Two neighbouring AA cells in a robot's battery box are to be joined in series at one end wall. Take the point midway between their axes as the datum; the axes lie 7.4 mm to each side. Seen from the cells, the contact meets a plus pole on the right side, and on the left it carries a conical spring with a base 8 mm in diameter, of 0.6 wire, which presses with up to 8.6 N. The contact is pushed upward along the wall between plastic guides 26.9 apart, under lips that leave a slot of 1.0 to 1.09 in its upper part. A rib 1.3 wide, on the middle line, is there to stop it; its lower end, 1.2 wide, lies 1.0 above the axes. The lips' faces stand 2.0 off the wall and meet the rim of a cell. A cell put in backwards must not make contact. The current is 2.6 A at most. Production needs 8,000 a year, for dry rooms.

One strip of steel, 0.4 mm thick, does the joining. At this number a progressive die pays, and nickel plating keeps the contact faces clean.

The plate is 27.0 mm wide, so the guides pinch it by 0.1. Two barbs are lanced from it and stand 1.27 mm high. The slot is 1.09 at most, so they bite into the lips and the plate stays in. A notch 5 mm deep in the upper edge meets the rib and sets the height. The rib's corners land in its round end, 0.3 above its floor, which puts the plate's middle level with the axes.

For the plus pole there is an embossed dimple 1 mm high. Its top stands 1.4 off the wall. A cell's pole reaches it, but the flat end of a reversed cell rests on the lips at 2.0 and stays 0.6 away.

Two more lanced tabs, 1.6 mm wide, are curled over the spring's base coil. They hold it without solder, and the plate and spring go in as one piece. The lower corners are rounded to 4 mm, the upper ones to 1 mm.

The model, in CadQuery:

```python
"""Front contact."""

import math
import cadquery as cq

SIDES = (1, -1)
CELL_PITCH = 14.8
CONTACT_T, CONTACT_H, SINGLE_W, CONTACT_CORNER_R, CONTACT_ROUND_R = 0.4, 11.5, 12.2, 1, 4
DOUBLE_W = SINGLE_W + CELL_PITCH
DIMPLE_D, DIMPLE_H = 5.6, 1
FRONT_NOTCH = (1.6, 5)
BARB_W, BARB_L, BARB_RISE, BARB_IN, BARB_UP = 1, 2, 27, 1.35, 3  # a tip stands 1.27 high in a slot of 1.09 at most, and bites into the lip
SPRING_BASE_D = 8
SPRING_WIRE = 0.6
CLINCH_W, CLINCH_L, CLINCH_Y = 1.6, 1.6, (SPRING_BASE_D + CONTACT_T) / 2  # the two tabs that are curled over a spring's base coil


def double_plate(corner_r, notch):
    width, depth = notch
    return (
        cq.Workplane("XY")
        .box(DOUBLE_W, CONTACT_H, CONTACT_T, centered=(True, True, False))
        .edges("|Z and <Y").fillet(corner_r)
        .edges("|Z and >Y").fillet(CONTACT_CORNER_R)
        .cut(
            cq.Workplane("XY")
            .center(0, CONTACT_H / 2)
            .slot2D(2 * depth, width, 90)
            .extrude(CONTACT_T)
        )
    )


def window(x, y, width, length):
    """The opening that a lance leaves in the plate."""
    return cq.Workplane("XY").box(width + 0.04, length, CONTACT_T).translate((x, y, CONTACT_T / 2))


def barb():
    """A lanced barb, whose tip points against the way in; its root is the origin, in the plate's middle plane."""
    return (
        cq.Workplane("XY")
        .box(BARB_W, BARB_L + 0.1, CONTACT_T - 0.04)
        .translate((0, BARB_L / 2 - 0.05, 0))
        .rotate((0, 0, 0), (1, 0, 0), BARB_RISE)
        .rotate((0, 0, 0), (0, 0, 1), 180)
    )


def curled_tab():
    """A clinch tab after it is closed over the wire; its root is the origin, in the plate's middle plane."""
    r = (SPRING_WIRE + CONTACT_T) / 2
    t = CONTACT_T / 2
    end = CLINCH_L - math.pi * r / 2
    return (
        cq.Workplane("YZ")
        .moveTo(-t, 0)
        .lineTo(-t, r)
        .tangentArcPoint((r, 2 * r + t), relative=False)
        .lineTo(end, 2 * r + t)
        .lineTo(end, 2 * r - t)
        .lineTo(r, 2 * r - t)
        .tangentArcPoint((t, r), relative=False)
        .lineTo(t, 0)
        .close()
        .extrude(CLINCH_W / 2, both=True)
    )


dimples = [CELL_PITCH / 2]
springs = [-CELL_PITCH / 2]

plate = double_plate(CONTACT_ROUND_R, FRONT_NOTCH)

for x in dimples:
    cone = cq.Workplane(obj=cq.Solid.makeCone(DIMPLE_D / 2 + DIMPLE_H, DIMPLE_D / 2, DIMPLE_H))
    plate = plate.union(cone.translate((x, 0, CONTACT_T))).cut(cone.translate((x, 0, 0)))

for s in SIDES:
    x = s * (DOUBLE_W / 2 - BARB_IN)
    plate = plate.cut(window(x, BARB_UP, BARB_W, BARB_L))
    plate = plate.union(barb().translate((x, BARB_UP + BARB_L / 2, CONTACT_T / 2)))

for x in springs:
    for s in SIDES:
        tab = curled_tab().rotate((0, 0, 0), (0, 0, 1), 90 + s * 90)
        plate = plate.cut(window(x, s * (CLINCH_Y - CLINCH_L / 2), CLINCH_W, CLINCH_L))
        plate = plate.union(tab.translate((x, s * CLINCH_Y, CONTACT_T / 2)))

result = plate
```
